This gear makes the last step before a servo's output and so carries 0.26 N m at stall (friction not counted), at 200 rpm in normal running, on a fixed 2 mm pin. Measured downward from its top face, a 12-tooth pinion (module 0.4, shift +0.4) drives it from 9.6 mm away at 0 to 2.7 mm, and it drives a 33-tooth wheel (module 0.5, shift -0.4) 11 mm away at 2.7 to 6.7 mm, whose 6.8 mm shaft continues upward past it. It rests on another gear at 6.6 mm and has the cover 0.2 mm above; teeth are at 20°, and 100,000 gears are needed a year.

The small pinion has to turn a large load: 0.26 / 0.00275 = 95 N on one tooth. Over the 3.9 mm that really mesh, that presses the flanks with about 1,150 MPa, so the gear is 16MnCr5, case-hardened.

Centre distances give 48 - 12 = 36 teeth for the wheel and 44 - 33 = 11 for the pinion. The wheel's tips reach 7.44 mm and pass the output shaft by 0.16 mm or more. It is 2.3 mm thick, which keeps it 0.4 mm above the output wheel.

Wheel and pinion are metal injection moulded as one piece, because a hob would run into the wheel. The pinion is shifted by +0.4 against undercut and keeps 1.3 mm of metal round the bore. That bore is reamed to 2.03 mm over the full 6.6 mm and runs on the greased pin.

The model, in CadQuery:

```python
"""Third gear, modelled upside down: z = 0 is its top face in the servo, and z counts downward from there."""

from math import acos, cos, pi, radians, sin, tan
import cadquery as cq


class Gear:
    def __init__(self, module, teeth, shift, pressure_angle=20, backlash=0.02):
        self.module = module
        self.teeth = teeth
        self.shift = shift
        self.pressure_angle = pressure_angle
        self.backlash = backlash

    @property
    def tip_d(self):
        return self.module * (self.teeth + 2 + 2 * self.shift)

    @property
    def root_d(self):
        return self.module * (self.teeth - 2.5 + 2 * self.shift)


SHIFT = 0.4
WHEEL_3 = Gear(0.4, 36, -SHIFT)
PINION_3 = Gear(0.5, 11, SHIFT)
WHEEL_1_Z = 26.7
GEAR_1_L = 3.2
WHEEL_3_Z = 34.2
TRAIN_TOP_Z = 36.5
GEAR_3_Z = WHEEL_1_Z + GEAR_1_L
GEAR_3_L = TRAIN_TOP_Z - GEAR_3_Z
WHEEL_3_W = TRAIN_TOP_Z - WHEEL_3_Z
WHEEL_3_PHASE = 180 / WHEEL_3.teeth
RUNNING_BORE = 2.03
BREAK = 0.1


def polar(r, angle):
    return r * cos(angle), r * sin(angle)


def turned(*outline):
    """A half section through (diameter, z) corners, revolved about z."""
    section = cq.Workplane("XZ").polyline([(d / 2, z) for d, z in outline]).close()
    return section.revolve(360, (0, 0), (0, 1))


def flank(gear, low_d, high_d, steps):
    """(radius, half angle) along an involute flank; inside the base circle it runs radially."""
    alpha = radians(gear.pressure_angle)
    pitch_d = gear.module * gear.teeth
    base_d = pitch_d * cos(alpha)
    thick = gear.module * (pi / 2 + 2 * gear.shift * tan(alpha)) - gear.backlash
    points = []
    for k in range(steps + 1):
        d = low_d + (high_d - low_d) * k / steps
        angle = acos(min(base_d / d, 1))
        points.append((d / 2, thick / pitch_d + tan(alpha) - alpha - tan(angle) + angle))
    return points


def toothed(gear):
    """A gear's outline with rounded roots, and a tooth on +x."""
    root_r, blend, pitch = gear.root_d / 2, gear.module / 3, 2 * pi / gear.teeth
    side = flank(gear, gear.root_d + 2 * blend, gear.tip_d, 5)
    heel = side[0][1] + blend / root_r
    fillet_mid = (root_r + 0.3 * blend, heel - 0.65 * blend / root_r)
    outline = cq.Workplane("XY").moveTo(*polar(root_r, -heel))
    for k in range(gear.teeth):
        mid = k * pitch
        rising = [polar(r, mid - a) for r, a in side]
        falling = [polar(r, mid + a) for r, a in reversed(side)]
        outline = (
            outline
            .threePointArc(polar(fillet_mid[0], mid - fillet_mid[1]), rising[0])
            .spline(rising[1:], includeCurrent=True)
            .threePointArc(polar(gear.tip_d / 2, mid), falling[0])
            .spline(falling[1:], includeCurrent=True)
            .threePointArc(polar(fillet_mid[0], mid + fillet_mid[1]), polar(root_r, mid + heel))
            .threePointArc(polar(root_r, mid + pitch / 2), polar(root_r, mid + pitch - heel))
        )
    return outline.close()


def tip_breaker(d, z, size):
    """Cutter that chamfers teeth that are d across, at their upper end z."""
    reach = 2 * size
    return turned((d - reach, z), (d + reach, z), (d + reach, z - 2 * size))


def teeth(gear, z0, z1, turn=0.0):
    """Teeth from z0 to z1, where their tips are broken to slide into mesh."""
    return (
        toothed(gear)
        .extrude(z1 - z0)
        .rotate((0, 0, 0), (0, 0, 1), turn)
        .translate((0, 0, z0))
        .cut(tip_breaker(gear.tip_d, z1, BREAK))
    )


def third_gear_blank():
    wheel = teeth(WHEEL_3, 0, WHEEL_3_W, WHEEL_3_PHASE)
    return wheel.union(teeth(PINION_3, WHEEL_3_W, GEAR_3_L))


blank = third_gear_blank()
z0 = 0
z1 = GEAR_3_L

# Running bore with a lead-in at both ends
bore = turned(
    (0, z0),
    (RUNNING_BORE + 2 * BREAK, z0),
    (RUNNING_BORE, z0 + BREAK),
    (RUNNING_BORE, z1 - BREAK),
    (RUNNING_BORE + 2 * BREAK, z1),
    (0, z1),
)

result = blank.cut(bore)
```
